- Joins the hard top of a floating table to the ball race under it, and passes 4 kN between them.
- Datum: the ball track. The top plate, Ø86, rests at 10. It has a Ø56 recess, 2.2 deep, for centring and M3 threads on radius 36 at 30°, 150°, 210° and 330°.
- Race: a steel ring, Ø84.5 h6 and 4 thick. Two rows of balls run on it, at radius 24.5 and 31.7 while the table is centred. Its rim is full size only from 0.1 to 1.2, with a ledge at 1.7; its back is flat to Ø79. It must stay tight from 0 to 60 °C and still come out for service.
- Screws may not break the track.
- A brake plate, Ø32, moves 10 mm any way at 4.0 to 6.4.
- Six Ø5 springs at 9.3, every 60° from 0°, run from a moving collar to posts on radius 40.5 and swing sideways. The posts reach down to 7.1.
- 1,000 a year; low mass wanted.

The skirt mainly carries pressure, so aluminium 6061 is strong enough and keeps it light. It is turned, then milled.

- The race's seat is Ø84.4 H7, so the ring sits 0.1 tight, and at the limits of both fits still 0.1 − 0.035 − 0.022 = 0.043. Heating by 40 °C loosens it by 0.037, so it just holds. The lip around it is 0.8 thick and stretches by 0.1/84.4 × 69,000 = 82 MPa.
- A groove beside the seat, 1.6 wide and 1.5 deep, lengthens the lip from 4 to 5.5, so it springs. The lip bends most at its root, 4.85 from the middle of the race's rim: 1.5 × 69,000 × 0.9 × 0.05/4.85² = 198 MPa, or 235 at 0 °C. 6061 in temper T6 yields at 276, so it takes no set.
- A notch, 2 wide and 3 high, lets a lever reach the race's ledge and push it out.
- The bore is Ø53. It clears the brake plate, which reaches radius 26, and backs the race from there outward.
- Four M3 heads sit in Ø6 counterbores behind the race, which covers them with an unbroken track.
- Six fan-shaped pockets, 3.6 deep, give springs and posts room to swing.
- A Ø55.9 spigot, 1.2 high, centres the top.

The part in build123d (millimetres):

```python
"""Skirt."""

import math
from build123d import *

SKIRT_H = 10
TABLE_D = 86
PLAY = 0.1
EDGE = 0.3
SEAM = 0.2
CLEARANCE = {2: 2.4, 3: 3.4, 4: 4.5}
UPPER_RACE_D, UPPER_RACE_T = 84.4, 4
RELIEF_D, RELIEF_W, RELIEF_DEPTH = 82.6, 1.6, 1.5  # a groove beside the race's seat lengthens the lip, so that it springs without a set
PRY_W, PRY_H, PRY_ANGLE = 2, 3, 271  # notch for levering the upper race out
SKIRT_BORE = 53  # the load enters the race between the two ball rows, so that both carry it
SKIRT_SPIGOT_H = 1.2
TOP_RECESS_D = 56
TABLE_SCREW_M = 3
TABLE_SCREW_PCD = 72
TABLE_SCREW_CBORE = 6
TABLE_SCREW_SEAT = 7.5
TABLE_SCREW_ANGLES = [30, 150, 210, 330]
SPRING_COUNT = 6  # each has its own pocket
FAN_R, FAN_END_R, FAN_ANGLE, FAN_DEPTH = 38.6, 3.5, 19, 3.6  # room for a post and its spring's swing
ON_FLOOR = (Align.CENTER, Align.CENTER, Align.MIN)


def polar(r, angle):
    return r * math.cos(math.radians(angle)), r * math.sin(math.radians(angle))


SKIRT_SPIGOT_R = (TOP_RECESS_D - PLAY) / 2
SKIRT_OUTSIDE = [(TABLE_D / 2 - SEAM, 0), (TABLE_D / 2, SEAM), (TABLE_D / 2, SKIRT_H - SEAM), (TABLE_D / 2 - SEAM, SKIRT_H), (SKIRT_SPIGOT_R, SKIRT_H),
                 (SKIRT_SPIGOT_R, SKIRT_H + SKIRT_SPIGOT_H - EDGE), (SKIRT_SPIGOT_R - EDGE, SKIRT_H + SKIRT_SPIGOT_H)]
SKIRT_INSIDE = [(UPPER_RACE_D / 2 + SEAM, 0), (UPPER_RACE_D / 2, SEAM), (UPPER_RACE_D / 2, UPPER_RACE_T),
                (SKIRT_BORE / 2, UPPER_RACE_T), (SKIRT_BORE / 2, SKIRT_H + SKIRT_SPIGOT_H)]


def half_section(outside, bore):
    """The sketch of a turned piece, right of its axis."""
    with BuildSketch(Plane.XZ, mode=Mode.PRIVATE) as section:
        Polygon(*outside, *reversed(bore), align=None)
    return section.sketch


def from_below(r, angles, z=0):
    return [Location((*polar(r, a), z), (180, 0, 0)) for a in angles]


def fan_corners(end_r, length=17):
    """Two flanks that leave the round end of a fan on the x axis, and spread towards the middle."""
    (x, y), (back, out) = polar(end_r, 90 - FAN_ANGLE), polar(length, FAN_ANGLE)
    return [(FAN_R + x - back, -y - out), (FAN_R + x, -y), (FAN_R + x, y), (FAN_R + x - back, y + out)]


def fans(z):
    """The rooms of one set of springs, sketched at the height z."""
    with BuildSketch(Plane.XY.offset(z), mode=Mode.PRIVATE) as rooms:
        with PolarLocations(0, SPRING_COUNT):
            Polygon(*fan_corners(FAN_END_R), align=None)
        with PolarLocations(FAN_R, SPRING_COUNT):
            Circle(FAN_END_R)
    return rooms.sketch


with BuildPart() as skirt:
    revolve(half_section(SKIRT_OUTSIDE, SKIRT_INSIDE), Axis.Z)
    with BuildSketch(Plane.XY.offset(UPPER_RACE_T)):
        Circle((RELIEF_D + RELIEF_W) / 2)
        Circle((RELIEF_D - RELIEF_W) / 2, mode=Mode.SUBTRACT)
    extrude(amount=RELIEF_DEPTH, mode=Mode.SUBTRACT)
    extrude(fans(SKIRT_H - FAN_DEPTH), SKIRT_H, dir=(0, 0, 1), mode=Mode.SUBTRACT)
    with Locations(*from_below(TABLE_SCREW_PCD / 2, TABLE_SCREW_ANGLES, UPPER_RACE_T)):
        CounterBoreHole(CLEARANCE[TABLE_SCREW_M] / 2, TABLE_SCREW_CBORE / 2, TABLE_SCREW_SEAT - UPPER_RACE_T)
    with PolarLocations(TABLE_D / 2, 1, PRY_ANGLE):
        Box(2 * PRY_W, PRY_W, PRY_H, align=ON_FLOOR, mode=Mode.SUBTRACT)

result = skirt.part
```
